One plate closes a small gear case and carries the motor that drives it, in the side-brush drive of a floor robot. Datum: the case's rim; positions from the spindle axis, x toward the motor.

- Case outline: radius 14.6 mm at x 0 and x 14.5, tapering to 6 mm at x 29. Screw ears at (14.5, ±19) and (49, 0), for 2.9 mm screws from above.
- Motor above the plate at x 29: 32 mm across, 46 g, pilot boss 6.2 mm across and 1.5 mm high, two M2.5 threads at y ±12.5, 4 mm deep. Its screws are 5 mm long.
- Spindle at x 0: a 3 mm acetal journal, from a shoulder 0.2 mm below the rim to 1.3 mm above it.
- Gear on a 2 mm pin at x 14.5: the pin ends 1.2 mm above the rim, the gear's hub 0.7 mm below it.
- Motor at 3,600 rpm, warm in use; spindle at about 155 rpm.
- Axis spacing 14.5 mm, on which the gears depend.
- Make 1,000,000 a year.

The gears mesh well only if motor, pin and spindle keep their spacing, also when the motor is warm. I take glass-filled PBT for that: stiff, stable in heat, and a fair bearing for a slow acetal journal.

The lid is a flat plate, 1.8 mm thick. It unites the case's outline, its three ears and a 32 mm disc under the motor. With 5 mm screws this leaves 3.2 mm in the motor's threads, short of their 4 mm depth.

A hole of 6.3 mm centres the motor by its pilot boss, so its screws pass through loose holes of 2.7 mm and only clamp. The spindle runs in a 3.2 mm hole in the plate itself; at this speed a bush isn't needed.

The pin needs more length than the plate gives. A 5 mm boss hangs 0.5 mm down, leaves 0.2 mm over the gear's hub, and makes the seat 1.75 mm deep.

CAD program (FreeCAD, mm):

```python
"""Side lid: x from the spindle axis toward the motor, z up; the case's rim, the brief's datum, lies at z = 26."""

import FreeCAD as App
import Part
from FreeCAD import Vector
import math

DRAFT = 0.6
PLAY = 0.2
LEAN = math.tan(math.radians(DRAFT))
SIDE_MODULE, SIDE_PINION, SIDE_GEAR = 0.5, 10, 48
SIDE_STEP = SIDE_MODULE * (SIDE_PINION + SIDE_GEAR) / 2
SIDE_TOP = 26
SIDE_LID = 1.8
SIDE_R = 14.6
SIDE_EARS = [(SIDE_STEP, 19), (SIDE_STEP, -19), (49, 0)]
GEAR_GATES = dict(first=(6.6, 0, 2.8), second=(8, 0, 14.9), side=(6.6, 0, 25.3), roller=(7.5, 0, 12.4))  # level with the hub's end
PIN_SEAT = 1.97


def oval(start, end, r, z0, z1):
    """A slot-shaped plate with its round ends centred on start and end."""
    a, b = Vector(*start, z0), Vector(*end, z0)
    along = (b - a).normalize() * r
    across = Vector(-along.y, along.x, 0)
    wire = Part.Wire([
        Part.LineSegment(a - across, b - across).toShape(),
        Part.Arc(b - across, b + along, b + across).toShape(),
        Part.LineSegment(b + across, a + across).toShape(),
        Part.Arc(a + across, a - along, a - across).toShape(),
    ])
    return Part.Face(wire).extrude(Vector(0, 0, z1 - z0))


def bores(d, points, mouth, floor, lead=0.3):
    """Holes with a lead-in at the mouth."""
    way = 1 if floor > mouth else -1
    axis = Vector(0, 0, way)
    holes = []
    for x, y in points:
        cone = Part.makeCone(d / 2 + lead, d / 2, lead, Vector(x, y, mouth), axis)
        shank = Part.makeCylinder(d / 2, abs(floor - mouth) - lead, Vector(x, y, mouth + way * lead), axis)
        holes.append(cone.fuse(shank))
    return holes


SIDE_MOTOR_SCREWS = [(2 * SIDE_STEP, 12.5), (2 * SIDE_STEP, -12.5)]


def make_side_lid():
    top, boss = SIDE_TOP + SIDE_LID, GEAR_GATES["side"][2] + PLAY
    plan = oval((0, 0), (SIDE_STEP, 0), SIDE_R, SIDE_TOP, top)
    motor = Part.makeCylinder(16, SIDE_LID, Vector(2 * SIDE_STEP, 0, SIDE_TOP))
    ears = [oval(SIDE_EARS[1], SIDE_EARS[0], 3.5, SIDE_TOP, top),
            oval((SIDE_EARS[2][0] - 20, 0), SIDE_EARS[2], 3.5, SIDE_TOP, top)]
    lid = plan.multiFuse([motor, *ears]).removeSplitter()

    height = SIDE_TOP - boss
    pin_boss = Part.makeCone(2.5, 2.5 - LEAN * height, height, Vector(SIDE_STEP, 0, SIDE_TOP), Vector(0, 0, -1))
    lid = lid.fuse(pin_boss).removeSplitter()

    holes = [*bores(3.2, [(0, 0), *SIDE_EARS], SIDE_TOP, top), *bores(PIN_SEAT + 0.01, [(SIDE_STEP, 0)], boss, top - 0.55),
             *bores(6.3, [(2 * SIDE_STEP, 0)], top, SIDE_TOP), *bores(2.7, SIDE_MOTOR_SCREWS, SIDE_TOP, top)]
    for hole in holes:
        lid = lid.cut(hole)
    return lid.removeSplitter()


result = make_side_lid()
Part.show(result)
```
